- Joins a motor's outer magnet ring to its shaft. Distances run rearward from the joint's mounting face.
- Shaft: 12 teeth, module 0.5, shift +0.3, 7.3 mm over the tips, ending at 28.2 mm.
- Bearing: 10 × 19 × 5 mm, 19.6 to 24.6 mm; it locates the rotor both ways. Planets turn in front of 17.1 mm.
- Magnet ring: 88 mm outside, 84.3 mm bore, rear end at 26.2 mm.
- Magnet spacer inside that ring: 84.1 mm outside, 80.8 mm bore, rear end at 24.6 mm, where it is glued to the hub.
- Stator: 80 mm across, its windings ending at 24.75 mm; the housing's tube inside it ends at 25.5 mm.
- Three screws with 7 mm heads, at 12 mm radius, 120° apart, reach back to 25.6 mm. They are driven with the rotor in place.
- Lead duct behind: starts at 28.8 mm.
- 3.11 N m, 1,944 rpm. The air gap is 0.35 mm; the magnets pull sideways with an estimated 610 N per mm off centre.
- Low mass matters. 1,500 a year.

Tilt is the danger: the magnets pull harder the nearer they come to the stator. The space between screw heads and duct allows a 2 mm web with 0.6 mm free on each side. I keep it a full disc out to 48 mm diameter and open windows only beyond, between six short spokes 10 mm wide.

7075-T6 gives a light hub that is strong enough for the thin journal, which has 1.1 mm of wall between spline and circlip groove. The bearing sits between a 12.6 mm shoulder and that circlip.

Journal and magnet-ring spigot are turned in one holding, so the ring runs true to the bearing. The spigot is 84.26 mm across and 1.6 mm high, with 0.04 mm of play for adhesive. The spline is broached. Three 8 mm holes let the bearing screws and their driver through.

The part in build123d (millimetres):

```python
"""Rotor hub. z = 0 is the joint's mounting face and the rear lies toward -z, so distances rearward are negative here."""

from collections import namedtuple
from math import acos, cos, hypot, pi, radians, sin, tan
from build123d import *

LEAD_IN = 0.3
JOURNAL = 0.006
BOND = 0.04
Bearing = namedtuple("Bearing", "bore outside width inner outer front")
MAIN = Bearing(40, 52, 7, 43.4, 49, 0.5)  # 6808-ZZ
TAIL = Bearing(40, 50, 6, 43.3, 46.8, -18.2)  # 6708-ZZ
NOSE = Bearing(5, 16, 5, 7.6, 12.2, 0.5)  # 625-ZZ
REAR = Bearing(10, 19, 5, 12.9, 16.6, -19.6)  # 6800-ZZ
SMALL = Bearing(3, 8, 3, 4.5, 6.8, -30.5)  # MR83-ZZ
MAIN_BACK, TAIL_BACK, NOSE_BACK, REAR_BACK, SMALL_BACK = (b.front - b.width for b in (MAIN, TAIL, NOSE, REAR, SMALL))
Gear = namedtuple("Gear", "module teeth shift backlash")
PRESSURE_ANGLE = 20
SUN = Gear(0.5, 12, 0.3, 0.012)
PLANETS = 3
KEEPER_R = 12
KEEPER_HEAD = (7, 1)
STATOR_D = 80
AIR_GAP = 0.35
MAGNET_T = 1.8
MAGNET_R = STATOR_D / 2 + AIR_GAP
YOKE_BORE = 2 * (MAGNET_R + MAGNET_T)
YOKE_BACK = -26.2
HUB_D, HUB_RIM_BORE, HUB_WEB, HUB_BACK, HUB_SHOULDER_D = 85.6, 81.6, -26.2, -28.2, 12.6
SPOKES, SPOKE_W, WINDOW_IN, WINDOW_OUT, WINDOW_CORNER = 6, 10, 24, 39.5, 3.2
ACCESS_D = KEEPER_HEAD[0] + 1
HUB_TIP, HUB_FRONT, SPLINE_PLAY = -17.5, REAR_BACK, 0.02
CLIP_BORE = 9.6
CLIP_D = 12.6
CLIP_GROOVE_W = 1.1


def polar(r, angle):
    return r * cos(radians(angle)), r * sin(radians(angle))


HUB_NOSE = [(REAR.bore + JOURNAL, HUB_TIP, 0.15), (REAR.bore + JOURNAL, REAR_BACK), (HUB_SHOULDER_D, REAR_BACK), (HUB_SHOULDER_D, HUB_WEB)]
HUB_RIM = [(YOKE_BORE - BOND, HUB_FRONT, LEAD_IN), (YOKE_BORE - BOND, YOKE_BACK), (HUB_D, YOKE_BACK), (HUB_D, HUB_BACK, 0.5)]


def chamfered(outline):
    """The corners (diameter, z) of a closed turned outline, with its chamfers worked in."""
    corners = []
    for k, (d, z, *chamfer_) in enumerate(outline):
        if not chamfer_:
            corners.append((d, z))
            continue
        for d2, z2, *_ in (outline[k - 1], outline[(k + 1) % len(outline)]):
            share = chamfer_[0] / hypot((d2 - d) / 2, z2 - z)
            corners.append((d + (d2 - d) * share, z + (z2 - z) * share))
    return corners


def half_section(outline):
    with BuildSketch(Plane.XZ) as sketch:
        Polygon(*[(d / 2, z) for d, z in chamfered(outline)], align=None)
    return sketch.sketch


def sector(inner, outer, span):
    """Part of a ring, even about +x."""
    with BuildSketch() as sketch:
        with BuildLine():
            arcs = [ThreePointArc(polar(inner, -span / 2), (inner, 0), polar(inner, span / 2)),
                    ThreePointArc(polar(outer, -span / 2), (outer, 0), polar(outer, span / 2))]
            Line(arcs[0] @ 0, arcs[1] @ 0)
            Line(arcs[0] @ 1, arcs[1] @ 1)
        make_face()
    return sketch.sketch


def flanks(gear, addendum=1.0, dedendum=1.25, thinner=None):
    """For each tooth, the first on +x: its rising and its falling involute flank, as points."""
    m, n, alpha = gear.module, gear.teeth, radians(PRESSURE_ANGLE)
    pitch = m * n / 2
    base, tip, root = pitch * cos(alpha), pitch + m * (gear.shift + addendum), pitch + m * (gear.shift - dedendum)
    thick = m * (pi / 2 + 2 * gear.shift * tan(alpha)) - (gear.backlash if thinner is None else thinner)
    first, last = tan(acos(base / max(base, root))), tan(acos(base / tip))
    radii = [root] * (root < base) + [base * hypot(1, first + (last - first) * k / 4) for k in range(5)]

    def half(r):
        at = acos(min(base / r, 1))
        return (thick / (2 * pitch) + tan(alpha) - alpha - tan(at) + at) * 180 / pi

    return [([polar(r, k * 360 / n - half(r)) for r in radii], [polar(r, k * 360 / n + half(r)) for r in radii[::-1]]) for k in range(n)]


def toothed(teeth):
    """The face inside a row of flanks."""
    edges = []
    for (up, down), (following, _) in zip(teeth, teeth[1:] + teeth[:1]):
        for flank in (up, down[::-1]):
            edges.append(Edge.make_spline([Vector(p) for p in flank[-5:]]))
            if len(flank) > 5:
                edges.append(Edge.make_line(*flank[:2]))
        for a, b in ((up[-1], down[0]), (down[-1], following[0])):
            edges.append(Edge.make_three_point_arc(a, (Vector(a) + Vector(b)).normalized() * hypot(*a), b))
    face = Face(Wire(edges))
    return face if face.normal_at().Z > 0 else -face


SPLINE_GAPS = flanks(SUN, 1 + SPLINE_PLAY / SUN.module, 0.8, SUN.backlash - 2 * SPLINE_PLAY)


def front(z):
    return Plane.XY.offset(z)


def hub_window():
    with BuildSketch() as sketch:
        add(sector(WINDOW_IN, WINDOW_OUT, 360 / SPOKES))
        for side in (-1, 1):
            Rectangle(2 * HUB_D, SPOKE_W, rotation=side * 180 / SPOKES, mode=Mode.SUBTRACT)
        fillet(sketch.vertices(), WINDOW_CORNER)
    return sketch.sketch


with BuildPart() as hub:
    revolve(half_section([(0, HUB_TIP), *HUB_NOSE, (HUB_RIM_BORE, HUB_WEB), (HUB_RIM_BORE, HUB_FRONT), *HUB_RIM, (0, HUB_BACK)]), Axis.Z)
    with BuildSketch(front(HUB_BACK)):
        add(toothed(SPLINE_GAPS))
        with PolarLocations(0, SPOKES):
            add(hub_window())
        with PolarLocations(KEEPER_R, PLANETS):
            Circle(ACCESS_D / 2)
    extrude(amount=HUB_TIP - HUB_BACK, mode=Mode.SUBTRACT)
    with BuildSketch(front(REAR.front)):  # groove for the circlip
        Circle(CLIP_D / 2)
        Circle(CLIP_BORE / 2, mode=Mode.SUBTRACT)
    extrude(amount=CLIP_GROOVE_W, mode=Mode.SUBTRACT)

result = hub.part
```
